Water flows past a 42 mm round motor body into a ducted propeller. The body's blunt forward end needs a fairing that also protects what sticks out of it. We need 240 a year, for fresh and salt water.

From the body's flat end face, forward:
- a fixed tube, 14 across, stands out 3 mm with a bush flange on it;
- a collar, 12 across, spins at 5,300 rpm from 4.2 to 12.2, and the shaft ends at 14;
- an 8 mm cable comes out 12.5 mm off the axis. It must turn outward, and no tighter than 24 mm radius;
- two M3 x 20 screws, 12 mm off the axis at right angles to the cable, clamp the whole stack. They need 13 mm of their length behind the face.

The bush is lubricated by water, so fresh water must keep passing it.

Curved passages inside a small streamlined body suit printing, so it is printed solid in ASA, standing on its base, and sealed with epoxy. The outside is a smooth pointed curve, 42 across at the base and 34 long.

The chamber is 14.2 mm wide, which fits over the fixed tube and leaves 1.1 mm round the collar. It ends in a 45 degree cone, so it prints without support. Water enters by a 4 mm hole at the tip, washes collar and bush, and leaves through four 3.2 mm cross holes beside the collar.

The cable lies in an 8.4 mm channel, bent on a 24 mm radius from the base out through the flank. Between channel and chamber 1.2 mm of wall remains at the base, which is thin but carries no load. The screw heads sit in 6.2 mm counterbores, 7 mm above the base, which leaves the 13 mm that the stack needs.

CAD program (CadQuery, mm):

```python
"""Nose cone. Water enters at its tip, washes the collar and the forward bush, and leaves by the cross holes.
Z runs forward along the axis; the body's end face, on which the cone stands, lies at z = 72."""

import cadquery as cq

CLEAR = {3: 3.4, 4: 4.5, 5: 5.5, 6: 6.6}
BODY_D = 42  # motor body and base of the cone
NOSE_L = 34
FLUSH_D = 4
TUBE_PILOT_D = 14
ARMS_END = 72
ARMS = (45, 135, 225, 315)
NOSE_SCREW_Z = 79
NOSE_SCREW_R = 12
SHAFT_END = 86
COLLAR_Z = 76.2
LEAD_HOLE = 8.4
LEAD_R = 12.5
LEAD_BEND = 24


def half_section(*points):
    """The half section of a round piece about Z, from diameters and heights."""
    return cq.Workplane("XZ").polyline([(d / 2, z) for d, z in points]).close()


def ogive(d, z, length):
    """The half section of a streamlined cone whose base lies at z."""
    return (
        cq.Workplane("XZ")
        .moveTo(0, z)
        .lineTo(d / 2, z)
        .bezier([(d / 2, z), (d / 2, z + 0.65 * length), (0, z + length)])
        .close()
    )


room = TUBE_PILOT_D + 0.2
cone = ogive(BODY_D, ARMS_END, NOSE_L).revolve(360, (0, 0, 0), (0, 1, 0))
cone = cone.cut(
    half_section(
        (0, ARMS_END), (room, ARMS_END), (room, SHAFT_END), (0, SHAFT_END + room / 2)
    ).revolve(360, (0, 0, 0), (0, 1, 0))
)
cone = cone.cut(cq.Workplane("XY", origin=(0, 0, SHAFT_END)).circle(FLUSH_D / 2).extrude(NOSE_L))

cross_hole = cq.Workplane("YZ", origin=(0, 0, COLLAR_Z)).circle(1.6).extrude(BODY_D)
for angle in ARMS:
    cone = cone.cut(cross_hole.rotate((0, 0, 0), (0, 0, 1), angle))

# the lead's way out
cone = cone.cut(
    cq.Workplane(
        obj=cq.Solid.makeTorus(
            LEAD_BEND,
            LEAD_HOLE / 2,
            cq.Vector(LEAD_R + LEAD_BEND, 0, ARMS_END),
            cq.Vector(0, 1, 0),
        )
    )
)

cone = (
    cone.copyWorkplane(cq.Workplane("XY", origin=(0, 0, ARMS_END + NOSE_L)))
    .pushPoints([(0, -NOSE_SCREW_R), (0, NOSE_SCREW_R)])
    .cboreHole(CLEAR[3], 2 * 3.1, ARMS_END + NOSE_L - NOSE_SCREW_Z)
)

result = cone
```
